Under the gas-cleaning bay of a metal-powder machine, the steel base is open to the shop floor. A closure is needed that keeps dust out and catches spilt powder.

- The bay is framed by tubes 80 mm wide with level undersides. Their centre lines form a rectangle of 480 x 1,300 mm. Measure from its front left corner, to the right and rearward.
- Two levelling feet have M20 studs at (420, 100) and (420, 1,200) mm. Each stud's locknut, 30 mm across flats, must tighten directly against a block of 40 x 60 mm whose underside is level with the tubes.
- It carries up to 20 kg of spilt powder.
- The base is painted once this part is in place.
- 40 a year.

The simplest closure is one flat sheet under the tubes. I run it to their centre lines, 480 x 1,300 mm, so that it laps each tube by 40 mm. That hides small errors in the welded base and leaves a flat seam to weld.

It is 2 mm S235, the same steel as the base. Spread over the open 400 x 1,220 mm, 20 kg of powder sags it by less than 1 mm, so it needs no folds or ribs.

The locknuts must bear on their blocks and not on thin sheet, so each foot gets a hole. An M20 nut measures 34.6 mm across its corners; a 38 mm hole lets it turn with 1.7 mm to spare, and is still covered by the 40 mm block. Outline and both holes come from one laser cut.

Covered is not yet powder-tight. At the side the sheet laps the block by only 1 mm, and through that bare joint fine powder would sift out past the nut. So once the sheet is welded in, and before the base is painted, each block gets a 5 mm bead of paintable sealant on top of the sheet, along its three sides that are clear of the tube. On the fourth side the tube's lower edge, rounded to a radius of 8 mm, leaves a channel between block and sheet; both its mouths are filled with sealant where the bead meets the tube. The sealant is laid on the welded base, so the model below is the sheet alone.

The part in OpenSCAD (millimetres):

```openscad
// Gas bay floor.
// x runs from the machine's middle, y from its front, z from the tubes' underside.
// The front left corner of the tubes' centre lines is at (-1200, 100).

$fn = 96;

HALF_W = 1300;
DEPTH = 1500;
SEAM_L = -720;
SHEET = 2;
INSET = 60;
TUBE = 80;
FRAME_X = HALF_W - INSET;
POST_X = [-FRAME_X + TUBE / 2, SEAM_L];
POST_Y = [INSET + TUBE / 2, DEPTH - INSET - TUBE / 2];
FOOT_BLOCK = [40, 60, 60];
FEET = [for (y = [200, DEPTH - 200]) [SEAM_L - (TUBE + FOOT_BLOCK[0]) / 2, y]];
eps = 0.1;

module floor_sheet() {
    difference() {
        translate([POST_X[0], POST_Y[0], -SHEET])
            cube([POST_X[1] - POST_X[0], POST_Y[1] - POST_Y[0], SHEET]);

        // its holes pass the feet's locknuts; sealant round the blocks, laid before painting, keeps powder from them
        for (foot = FEET)
            translate([foot[0], foot[1], -SHEET - eps])
                cylinder(d = FOOT_BLOCK[0] - 2, h = SHEET + 2 * eps);
    }
}

floor_sheet();
```
